- A lug that joins a crank's link to a sliding acrylic plate and makes it rise and fall by 40. One a year.
- Datum: centre of the link's pin at the bottom of the stroke; x away from the plate, z up.
- Sliding plate: 3 thick, x −10.7 to −7.7, with a slot 3.2 wide and 8.2 high centred at z 0.
- Pin: an M3 screw, square to the lug, with a nut 6.4 across its corners on each face. The link runs beside the lug, its middle about 7 from the lug's own.
- Force along the link: up to 4 N, at up to 14.5° from upright.
- A rotor turns in the lug's plane. Its rim comes down to z 55, so at the top of the stroke 15 is left above the pin.

The slot in the sliding plate is 3.2 wide, so the lug is a flat piece of 3 mm acrylic, laser-cut and cemented in, acrylic to acrylic.

A tab 8 high and 3 long fills the slot flush. Behind it the lug widens to 14, and the shoulders bear on the plate, so the joint stays square. The end is a round of radius 7 about a 3.4 hole: it backs both nuts fully and leaves 5.3 of sheet round the screw. Above the pin it takes 7 of the 15 that the rotor allows.

The tab is the weakest section. The link pulls 7.7 from the plate: 4 × 7.7 = 31 N·mm on 3 × 8² / 6 = 32 mm³, or 1 MPa. The link runs to one side, so it also twists the tab by 4 × 7 = 28 N·mm, which adds a stress of the same order. Acrylic carries both easily.

The model, in CadQuery:

```python
"""Stirrer wrist. The lug on the sliding plate that the link is pinned to.

It is drawn flat: the brief's x runs along x and its z along y, with the pin's centre at x 39, y 63 and the thickness centred on z = 0.
"""

import cadquery as cq

SHEET = 3
M3_CLEAR = 3.4
CASE_Z = (-11, 22)
OUTLET = 50
ROTOR_X = OUTLET / 2 + SHEET - CASE_Z[0]
ROTOR_Z = 163
CRANK_R = 20
ROD_L = 80
STIR_PLAY = 0.3
WRIST_Z = ROTOR_Z - CRANK_R - ROD_L
STIR_X = OUTLET / 2 + SHEET + STIR_PLAY
WRIST_W, WRIST_TAB = 14, 8


wrist = (
    cq.Workplane("XY")
    .moveTo(STIR_X, WRIST_Z - WRIST_TAB / 2)
    .lineTo(STIR_X + SHEET, WRIST_Z - WRIST_TAB / 2)
    .lineTo(STIR_X + SHEET, WRIST_Z - WRIST_W / 2)
    .lineTo(ROTOR_X, WRIST_Z - WRIST_W / 2)
    .threePointArc((ROTOR_X + WRIST_W / 2, WRIST_Z), (ROTOR_X, WRIST_Z + WRIST_W / 2))
    .lineTo(STIR_X + SHEET, WRIST_Z + WRIST_W / 2)
    .lineTo(STIR_X + SHEET, WRIST_Z + WRIST_TAB / 2)
    .lineTo(STIR_X, WRIST_Z + WRIST_TAB / 2)
    .close()
    .moveTo(ROTOR_X, WRIST_Z)
    .circle(M3_CLEAR / 2)
    .extrude(SHEET / 2, both=True)
)

result = wrist
```
